A light bar lies across the front of a robot's lid, held at its two ends. Design the holder for the end at +x.

Datum: on the lid's top face, directly under the bar's pivot, in the plane of the bar's end face. The bar lies toward -x; y points to the rear.

- Bar end: M6 thread at height 21. The bar reaches from y = -23.5 to 23, and its underside is 3 mm above the lid. Its tilt must be adjustable.
- Lid: M4 threads at (-21, 29) and (-21, 44).
- A lid screw with a 7.6 mm head stands at (1, 40) and must stay free.
- The lid ends at y = -12 and x = 17.

Someone will lift the robot, 36 kg, by the bar: 353 N up at its middle, half of it here. Rain, sun and road salt. 50 a year.

The lid's threads lie behind the bar, so the foot has to run back from under it. That offset decides the material. With 177 N up at the pivot, the foot bends at its first screw hole with 177 x 29 N mm. On 21.5 mm of net width and 2 mm of thickness that is about 360 MPa, nearly twice the yield point of 5052 sheet. S355 yields at 355 MPa, so a lift could leave the foot bent. The bracket is therefore made of S500MC, which yields at 500 MPa, so that it holds the load at the same thickness, and folds at this inner radius of 2 mm. 2 mm still fits under the bar with 1 mm free.

It is laser-cut and folded once. The upright leg is 23 mm wide and 38 high, with a 6.6 mm hole at 21 mm; a single screw lets the bar tilt a few degrees. The foot reaches from x = -32 to -6 beside the leg and back to y = 53, and its edge stays 3 mm clear of the lid screw's head.

Tumbling rounds the edges, so that zinc and powder coat cover them against salt.

CAD program (CadQuery, mm):

```python
"""Left bracket. For the bar's end at +x. Origin on the lid, under the pivot, in the face that meets the bar."""

import cadquery as cq

LID_Z = 412
PLATE_T = 2  # steel S500MC; S355 would yield when the robot is lifted by the bar
CLEAR = {3: 3.4, 4: 4.5, 5: 5.5, 6: 6.6, 8: 9}  # clearance holes
BAR_Y = -235
BAR_Z = 433
BRACKET_W, BRACKET_H, BRACKET_R = 23, 38, 11
BRACKET_FOOT, BRACKET_REAR, BRACKET_SCREWS = 32, -182, [(-21, -206), (-21, -191)]

w, rear, high, bend = BRACKET_W / 2, BRACKET_REAR - BAR_Y, BAR_Z - LID_Z, 2 * PLATE_T + 2

# the bend, at an inner radius of one thickness
fold = (
    cq.Workplane("XZ")
    .moveTo(-bend, 0)
    .lineTo(-PLATE_T, 0)
    .tangentArcPoint((PLATE_T, 2 * PLATE_T), relative=False)
    .lineTo(PLATE_T, bend)
    .lineTo(0, bend)
    .lineTo(0, 2 * PLATE_T)
    .tangentArcPoint((-PLATE_T, PLATE_T), relative=False)
    .lineTo(-bend, PLATE_T)
    .close()
    .extrude(w, both=True)
)
foot = (
    cq.Workplane("XY", origin=(-BRACKET_FOOT, -w, 0))
    .box(BRACKET_FOOT - bend, rear + w, PLATE_T, centered=False)
    .edges("|Z and (<X or >Y)")
    .fillet(3)
)
upright = (
    cq.Workplane("XY", origin=(0, -w, bend))
    .box(PLATE_T, BRACKET_W, BRACKET_H - bend, centered=False)
    .edges("|X and >Z")
    .fillet(BRACKET_R)
)
screws = (
    cq.Workplane("XY")
    .pushPoints([(x, y - BAR_Y) for x, y in BRACKET_SCREWS])
    .circle(CLEAR[4] / 2)
    .extrude(2 * PLATE_T, both=True)
)
pivot = cq.Workplane("YZ").center(0, high).circle(CLEAR[6] / 2).extrude(2 * PLATE_T, both=True)

result = fold.union(foot).union(upright).cut(screws).cut(pivot)
```
